The forearm of an industrial robot is rolled by a strain-wave reducer with a hollow input shaft, and this part brings the motor's torque to that shaft. The motor's pinion has 28 teeth of module 1.25 and stands 50 mm off the axis. Its teeth reach from 4 mm in front of the shaft's end face to 10 mm behind it. The shaft is 52 mm outside and 36 mm inside, with six M3 threads on a 44 mm circle in its end. A 32 mm cable sleeve runs through the middle and must not be touched. At peak the motor gives 3.8 N m, which is 218 N at the teeth; the shaft turns at up to 1,430 rpm in grease. 300 are needed a year.

Fifty millimetre centres leave 52 teeth for this gear: (28 + 52) x 1.25 / 2 = 50. I make it a flat ring 12 mm wide, hobbed from a turned 42CrMo4 blank. The teeth are induction hardened.

A recess 52 mm wide and 3 mm deep in the front slips over the shaft's end and centres the gear, so the screws only have to clamp. The pilot is ground after hardening, as it sets how true the teeth run. Outside it, 4.9 mm of rim remains under the tooth roots.

The other 9 mm of thickness lies behind the shaft's end face and takes the six screws. Its 36 mm bore matches the shaft and leaves 2 mm round the cable sleeve. Tooth bending is about 218 / (12 x 1.25 x 0.4) = 36 MPa, so the width has plenty in hand.

The model, in CadQuery:

```python
"""Gear of J4, the forearm's roll axis. Z runs along that axis toward the front; the shaft's end face lies at z = -46."""

import math
import cadquery as cq

CLEARANCE = {3: 3.4, 4: 4.5, 5: 5.5, 6: 6.6, 8: 9, 10: 11, 12: 13.5}


def polar(radius, degrees):
    return radius * math.cos(math.radians(degrees)), radius * math.sin(math.radians(degrees))


def circle_of(count, d, start=0):
    return [polar(d / 2, start + 360 * k / count) for k in range(count)]


J4_BORE = 36
J4_GEAR_SCREWS = circle_of(6, 44)
J4_MODULE = 1.25
J4_GEAR_TEETH = 52
J4_GEAR_Z = -55
J4_GEAR_WIDTH = 12
J4_GEAR_FRONT, J4_SHAFT_D = J4_GEAR_Z + J4_GEAR_WIDTH, 52
J4_SHAFT_SEAT = J4_GEAR_FRONT - 3
CHAMFER = 0.5


def gear_outline(plane, module, teeth):
    """Involute teeth of 20 degrees, with a backlash of 0.08 module; one tooth points along X."""
    pitch = module * teeth / 2
    root, tip = pitch - 1.25 * module, pitch + module
    flank = [(r, tooth_half_angle(r, pitch, module)) for r in (root, (root + tip) / 2, tip)]
    rim = plane
    for k in range(teeth):
        rising, falling = ([polar(r, 360 * k / teeth + side * a) for r, a in flank] for side in (-1, 1))
        rim = rim.lineTo(*rising[0]) if k else rim.moveTo(*rising[0])
        rim = (
            rim.threePointArc(rising[1], rising[2])
            .threePointArc(polar(tip, 360 * k / teeth), falling[2])
            .threePointArc(falling[1], falling[0])
        )
    return rim.close()


def tooth_half_angle(r, pitch, module):
    def involute(a):
        return math.tan(a) - a

    pressure = math.radians(20)
    return math.degrees((math.pi / 2 - 0.04) * module / 2 / pitch + involute(pressure) - involute(math.acos(min(pitch * math.cos(pressure) / r, 1))))


gear = gear_outline(cq.Workplane("XY", origin=(0, 0, J4_GEAR_Z)), J4_MODULE, J4_GEAR_TEETH).extrude(J4_GEAR_WIDTH)

# bore and shaft seat, with their chamfers
bore = (
    cq.Workplane("XZ")
    .polyline([
        (0, J4_GEAR_Z),
        (J4_BORE / 2 + CHAMFER, J4_GEAR_Z),
        (J4_BORE / 2, J4_GEAR_Z + CHAMFER),
        (J4_BORE / 2, J4_SHAFT_SEAT),
        (J4_SHAFT_D / 2, J4_SHAFT_SEAT),
        (J4_SHAFT_D / 2, J4_GEAR_FRONT - CHAMFER),
        (J4_SHAFT_D / 2 + CHAMFER, J4_GEAR_FRONT),
        (0, J4_GEAR_FRONT),
    ])
    .close()
    .revolve(360, (0, 0, 0), (0, 1, 0))
)

# shaft screws
screws = (
    cq.Workplane("XY", origin=(0, 0, J4_GEAR_Z))
    .pushPoints(J4_GEAR_SCREWS)
    .circle(CLEARANCE[3] / 2)
    .extrude(J4_GEAR_WIDTH)
)

result = gear.cut(bore).cut(screws)
```
